Something has to keep a ball nut's return tube on its seats, and its two lengthwise halves shut, while balls rattle through it. It should press with at least 300 N and survive being taken off for a ball change.

The datum is the point on the body's flat under the middle of the tube, with x along the tube. The tube is 7.02 mm outside and runs straight, its centre 5.5 mm above the flat. Two M4 threads for 5 mm long socket screws with 7 mm heads are at x -7.75, y 13.4 and x 7.75, y -13.4. A machine bolt has to slide past 10 mm above the flat, so nothing may stand higher. The nut works in oil, grease and wood dust. Yearly need: 6,000.

With solid screws and a solid tube, the 300 N has to come from the part's own spring. I make it a strap of C45 strip, 0.76 mm thick, blanked and formed soft, then hardened to spring temper.

The saddle follows the tube's 3.51 mm radius, so it also holds the halves together sideways. It is formed 0.2 mm too low; screwing the ears flat stretches it over the tube. I estimate 350 to 510 N from that, to be confirmed on a load cell. Its top then stands about 9.8 mm above the flat, just under the passing bolt.

The strap is 13 mm wide and runs straight from screw to screw, which puts it 30° off square to the tube. The 4.5 mm holes lie well out on the flat ears, clear of the bends, so they pierce cleanly and the screw heads sit flat. The corners are cut off by 3.5 mm.

The part in CadQuery (millimetres):

```python
"""Tube clamp. A spring strap that crosses the tube at a slant; its ears are screwed flat on the body, and its saddle presses the tube down."""

import cadquery as cq

SQUARE = 44
TUBE_BORE = 5.2
TUBE_WALL = 0.91
RUN_X = 27.5
CLAMP_T, CLAMP_W, CLAMP_REACH, CLAMP_BEND_R = 0.76, 13, 21.5, 1.2
CLAMP_NIP = 0.2  # the saddle is so much lower than the tube, and presses it on its seats with about 400 N
CLAMP_SKEW, CLAMP_CORNER, CLAMP_SCREW_R, CLAMP_HOLE_D = 30, 3.5, 15.5, 4.5
TUBE_D = TUBE_BORE + 2 * TUBE_WALL
CLAMP_HOLES = [(0, end * CLAMP_SCREW_R) for end in (1, -1)]


def saddle(lift, reach):
    """All that lies under the clamp's underside (lift 0) or top (lift CLAMP_T), across the tube."""
    r, high = TUBE_D / 2 + lift, RUN_X - SQUARE / 2 - CLAMP_NIP
    bend = CLAMP_BEND_R + CLAMP_T - lift
    return (
        cq.Workplane("YZ")
        .moveTo(reach, lift)
        .lineTo(r + bend, lift)
        .tangentArcPoint((r, lift + bend), relative=False)
        .lineTo(r, high)
        .threePointArc((0, high + r), (-r, high))
        .lineTo(-r, lift + bend)
        .tangentArcPoint((-r - bend, lift), relative=False)
        .lineTo(-reach, lift)
        .lineTo(-reach, -reach)
        .lineTo(reach, -reach)
        .close()
        .extrude(CLAMP_REACH, both=True)
    )


over, under = saddle(CLAMP_T, 2 * CLAMP_REACH), saddle(0, 2 * CLAMP_REACH)
clamp = (
    cq.Workplane("XY")
    .rect(CLAMP_W, 2 * CLAMP_REACH)
    .extrude(RUN_X)
    .edges("|Z")
    .chamfer(CLAMP_CORNER)
    .faces(">Z")
    .workplane(origin=(0, 0, RUN_X))
    .pushPoints(CLAMP_HOLES)
    .hole(CLAMP_HOLE_D)
    .rotate((0, 0, 0), (0, 0, 1), CLAMP_SKEW)
    .intersect(over)
    .cut(under)
)

result = clamp
```
